We need the ring between a robot's last joint and its tool flange. It turns with the tool and houses a small circuit board, two push buttons for hand guiding and a socket.

Heights are from the wrist housing's end face, which is 114 mm across. The joint's 95 mm bearing ring stands 10 mm proud. Its 58 mm output flange ends at 15 mm and passes six M5 screws, on a 47 mm circle starting at 0°, to threads in the bearing's inner ring, which begin at 10 mm. A 4 mm dowel stands 4 mm out of the flange, at 30° on the same circle. A seal lip of about 100 mm diameter runs on our end. The tool flange seats at 41 mm, with a 78 mm spigot 5 mm long, an O-ring, six M5 screws on a 90 mm circle starting at 0°, and a 4 mm dowel at 30°.

The board is 74 mm across and stands on four 6 mm spacers, M3 on a 66 mm circle starting at 45°. The buttons are M10x1 and 18 mm long, at 75° and 105°. The socket is M8x1, at 195°. Cables come up through the middle. Torque reaches 102 N m with 25 kg hanging. Expect dust and wet cloths. Yearly need: 400.

Everything but the side ports is round about one axis, so I turn the ring from 6061-T6 hollow bar and drill it from both ends. It is 114 mm outside, to run on from the wrist, and 40 mm high, which leaves a 1 mm gap at the seal.

A web at 15 to 22 mm takes the six M5 screws into the joint, with a 36 mm hole for the cables. The board's threads lie on 66 mm, outside the 58 mm recess, where the floor is 11 mm thick and blind holes fit.

Above the web is a 78 mm room, which also locates the flange's spigot. That leaves an 18 mm wall, as long as the buttons, so they don't stick out over the board. I centre the ports at 31 mm. An M10 hole then spans 26 to 36 mm and ends where the spigot begins. Seen from above, about 4 mm of metal stays between each button and the nearest flange screw. The round outside gives a sealing ring no flat seat, so I screw the buttons and the socket in with thread sealant all round, which keeps water off the board. A replacement needs fresh sealant. A 2.1 mm chamfer at the mouth holds the O-ring.

The model, in build123d:

```python
"""Tool ring."""

import math
from typing import NamedTuple
from build123d import *

def polar(r, angle):
    return r * math.cos(math.radians(angle)), r * math.sin(math.radians(angle))


def circle_of(pcd, count, start=0):
    return [polar(pcd / 2, start + 360 * k / count) for k in range(count)]


SEAM_GAP = 1
SEAM_5 = 85
WRIST_R = 57
TOOL_RING_END = 126


class Bearing(NamedTuple):
    """A crossed roller bearing, drilled to order as the catalogue's screws would slip, and the faces that housing and next link give it."""
    bore: float
    od: float
    width: float
    race: float
    grams: int
    proud: float  # its front face, beyond the housing
    outer_count: int
    outer_pcd: float
    outer_screw: tuple
    keeper_screw: tuple
    sunk: float
    inner_count: int
    inner_pcd: float
    inner_screw: tuple
    dowel: tuple
    flange_d: float  # output flange
    flange_t: float
    seat_d: float  # sensor ring's flange
    seat_t: float
    rim_t: float
    ledge_d: float
    ledge_t: float
    wall_t: float  # next link
    wall_hole: float
    washer_t: float  # steel ring under the link's screws

    back = property(lambda b: b.proud - b.width)
    seat = property(lambda b: b.back - b.seat_t)
    ledge = property(lambda b: b.seat - b.ledge_t)
    face = property(lambda b: b.proud + b.flange_t)
    wall = property(lambda b: b.face + b.wall_t)


RU66 = Bearing(35, 95, 15, 65, 620, 10, 6, 84, (4, 25), (4, 14), 5, 6, 47, (5, 25), (4, 8), 58, 5, 101, 5, 2, 76, 13, 7, 36, 0)


class Gear(NamedTuple):
    """A cup-type strain wave gear."""
    size: int
    ratio: int
    od: float
    width: float
    pilot_d: float
    pilot_l: float
    pcd: float
    screw: tuple
    cup_d: float
    cup_l: float
    boss_d: float
    boss_t: float
    boss_pcd: float
    boss_screw: tuple
    boss_count: int
    wave_w: float
    grams: tuple  # circular spline, flexspline, wave generator


class Motor(NamedTuple):
    """A frameless motor, its ball bearings and its brake."""
    od: float
    rotor_d: float
    stack: float
    winding: float
    torque: float
    grams: tuple  # stator, rotor
    ball: str
    journal: float
    ball_od: float
    ball_w: float
    seal_w: float
    brake_d: float
    brake_l: float
    brake_torque: float
    brake_pcd: float
    brake_screw: tuple
    brake_grams: int


class Joint(NamedTuple):
    """A joint cartridge. z runs along its axis toward the output, from the housing's face."""
    name: str
    bearing: Bearing
    gear: Gear
    motor: Motor
    tube_d: float
    tube_wall: float
    tube_ball: tuple  # outside diameter and width of the bearing and the seal between tube and rotor shaft
    tube_seal: tuple
    waist_d: float
    waist_wall: float
    spline_flange: float
    rear_pcd: float
    rear_screw: tuple
    lead_d: float
    board_d: float
    board_bore: float
    post_pcd: float
    post_l: float
    spacer_l: float
    ring_t: float
    core_d: float  # the cables through the axis, and their circle
    bus_d: float
    bundle_r: float

    barrel = property(lambda j: max(j.gear.od, j.motor.od + 12))
    boss = property(lambda j: j.bearing.back + 2)
    cup_end = property(lambda j: j.boss - j.gear.cup_l)
    spline_back = property(lambda j: j.cup_end + j.gear.pilot_l)
    spline_front = property(lambda j: j.spline_back + j.gear.width)
    seal = property(lambda j: j.cup_end - 1.5)
    ball_1 = property(lambda j: j.seal - j.motor.seal_w - 1.5)
    room = property(lambda j: j.ball_1 - j.motor.ball_w)
    stack_front = property(lambda j: j.room - 1 - j.motor.winding)
    stack_back = property(lambda j: j.stack_front - j.motor.stack)
    ball_2 = property(lambda j: j.stack_back - j.motor.winding - 1)
    joint_face = property(lambda j: j.ball_2 - 2)
    rear = property(lambda j: j.ball_2 - j.motor.ball_w - 2)
    brake_back = property(lambda j: j.rear - j.motor.brake_l)
    ring_1 = property(lambda j: j.brake_back - 1)
    ring_2 = property(lambda j: j.ring_1 - j.ring_t - 1)
    reader = property(lambda j: j.rear - j.post_l)
    board = property(lambda j: j.reader - BOARD_T - j.spacer_l)
    tube_front = property(lambda j: j.bearing.proud)
    lead_r = property(lambda j: j.motor.brake_d / 2 + j.lead_d / 2 + 1)


BOARD_T = 1.6
SMALL = Joint("Small", RU66,
              Gear(20, 100, 70, 10, 54, 2, 62, (3, 20), 51, 33, 33, 8, 25, (5, 25), 6, 9, (130, 55, 95)),
              Motor(60, 38, 18, 4, 0.85, (230, 65), "6705", 25, 32, 4, 4, 47, 14, 0.8, 41, (3, 20), 150),
              12, 1.25, (18, 4), (18, 3), 73, 2, 4, 66, (3, 10), 3.5, 74, 14, 66, 23, 6, 2.5, 2.4, 3, 2.2)
POSTS = 4
PITCH = {2.5: 0.45, 3: 0.5, 4: 0.7, 5: 0.8, 6: 1, 8: 1.25, 10: 1.5, 12: 1.75, 16: 2, 20: 2.5}
CLEAR = {3: 3.4, 4: 4.5, 5: 5.5, 6: 6.6, 8: 9, 10: 11, 12: 13.5, 16: 17.5}
DOWN = (Align.CENTER, Align.CENTER, Align.MAX)


class Holes(NamedTuple):
    """Like holes that go down from a plane. kind: drill, tap or ream. sink: a countersink's diameter. fine: a fine thread's pitch."""
    plane: Plane
    points: list
    d: float
    depth: float
    kind: str = "drill"
    blind: bool = False
    sink: float = 0
    fine: float = 0

    pitch = property(lambda h: h.fine or PITCH[h.d])


def level(z, down=False):
    """The plane at that height, facing up or down; a point (x, y) on the lower one lies at (x, -y)."""
    return Plane((0, 0, z), (1, 0, 0), (0, 0, -1 if down else 1))


def places(holes, lift=0):
    """Where screws sit in these holes, lift above their plane."""
    return [holes.plane.location * Pos(x, y, lift) for x, y in holes.points]


def drill(patterns):
    """Cuts the holes from the part being built. A blind thread has three pitches of core hole under it."""
    for holes in patterns:
        with Locations(*places(holes)):
            Cylinder(holes.d / 2, holes.depth, align=DOWN, mode=Mode.SUBTRACT)
            if holes.kind == "tap" and holes.blind:
                Cylinder((holes.d - holes.pitch) / 2, holes.depth + 3 * holes.pitch, align=DOWN, mode=Mode.SUBTRACT)
            if holes.sink:
                Cone(holes.d / 2, holes.sink / 2, (holes.sink - holes.d) / 2, align=DOWN, mode=Mode.SUBTRACT)


def chamfered(outline):
    """An outline's points; a third number breaks that corner by so much."""
    points = []
    for before, corner, after in zip(outline[-1:] + outline[:-1], outline, outline[1:] + outline[:1]):
        here = Vector(*corner[:2])
        cut = [here + (Vector(*p[:2]) - here).normalized() * corner[2] for p in (before, after)] if corner[2:] else [here]
        points += [(p.X, p.Y) for p in cut]
    return points


def turn(outline, plane=Plane.XY, mode=Mode.ADD):
    """Revolves an outline of (radius, height) about the plane's z."""
    with BuildSketch(Plane(plane.origin, plane.x_dir, -plane.y_dir)) as half:
        Polygon(*chamfered(outline), align=None)
    revolve(half.sketch, Axis(plane.origin, plane.z_dir), mode=mode)


def flipped(plane, z):
    return Plane(plane.offset(z).origin, plane.x_dir, -plane.z_dir)


def dowel_point(b, sign=1):
    return [polar(b.inner_pcd / 2, sign * 180 / b.inner_count)]


def hub_holes(b, plane):
    """A link's wall, from the joint's side: screws into the bearing, and the dowel that clocks it."""
    return [Holes(flipped(plane, b.face), circle_of(b.inner_pcd, b.inner_count), CLEAR[b.inner_screw[0]], b.wall_t),
            Holes(flipped(plane, b.face), dowel_point(b, -1), b.dowel[0] + 0.1, b.wall_t)]


def hub_outline(b):
    """The recess in which a link takes the joint before it, from its mouth inward."""
    return [(b.od / 2 + 1, SEAM_GAP), (b.od / 2 + 1, b.proud + 1), (b.flange_d / 2, b.proud + 1, 0.8), (b.flange_d / 2, b.face),
            (b.wall_hole / 2, b.face), (b.wall_hole / 2, b.wall)]


def radial(radius, z, angles, at=(0, 0)):
    """Planes that face outward round an axis along z."""
    return [Plane((at[0] + polar(radius, a)[0], at[1] + polar(radius, a)[1], z), (0, 0, 1), (*polar(1, a), 0)) for a in angles]


RING_END = TOOL_RING_END - SEAM_5
TOOL_ROOM_D = 78
NOSE_PCD = 90
TOOL_PORT_Z, TOOL_PORT_PITCH, TOOL_BUTTONS, TOOL_SOCKET = 31, 1, (75, 105), 195
O_RING_CORNER = 2.1
NOSE_SCREWS = circle_of(NOSE_PCD, 6)
NOSE_DOWEL = (4, 8)
NOSE_DOWEL_ANGLE = 30
POST_START = 45
TOOL_BOARD_POSTS = circle_of(SMALL.post_pcd, POSTS, POST_START)


def tool_ring_outline():
    return [*hub_outline(RU66), (TOOL_ROOM_D / 2, RU66.wall), (TOOL_ROOM_D / 2, RING_END, O_RING_CORNER), (WRIST_R, RING_END, 1.5), (WRIST_R, SEAM_GAP, 0.5)]


def tool_port_holes():
    """The buttons and the socket go in with thread sealant, as the round outside has no flat for a sealing ring."""
    return ([Holes(p, [(0, 0)], 10, 19, "tap", fine=TOOL_PORT_PITCH) for p in radial(WRIST_R, TOOL_PORT_Z, TOOL_BUTTONS)]
            + [Holes(p, [(0, 0)], 8, 19, "tap", fine=TOOL_PORT_PITCH) for p in radial(WRIST_R, TOOL_PORT_Z, [TOOL_SOCKET])])


def tool_ring_holes():
    end = level(RING_END)
    return hub_holes(RU66, Plane.XY) + [Holes(end, NOSE_SCREWS, 5, 10, "tap", blind=True), Holes(level(RU66.wall), TOOL_BOARD_POSTS, 3, 6.5, "tap", blind=True),
                                        Holes(end, [polar(NOSE_PCD / 2, NOSE_DOWEL_ANGLE)], NOSE_DOWEL[0], NOSE_DOWEL[1] / 2, "ream", blind=True)]


with BuildPart() as part:
    turn(tool_ring_outline())
    drill(tool_ring_holes() + tool_port_holes())

result = part.part
```
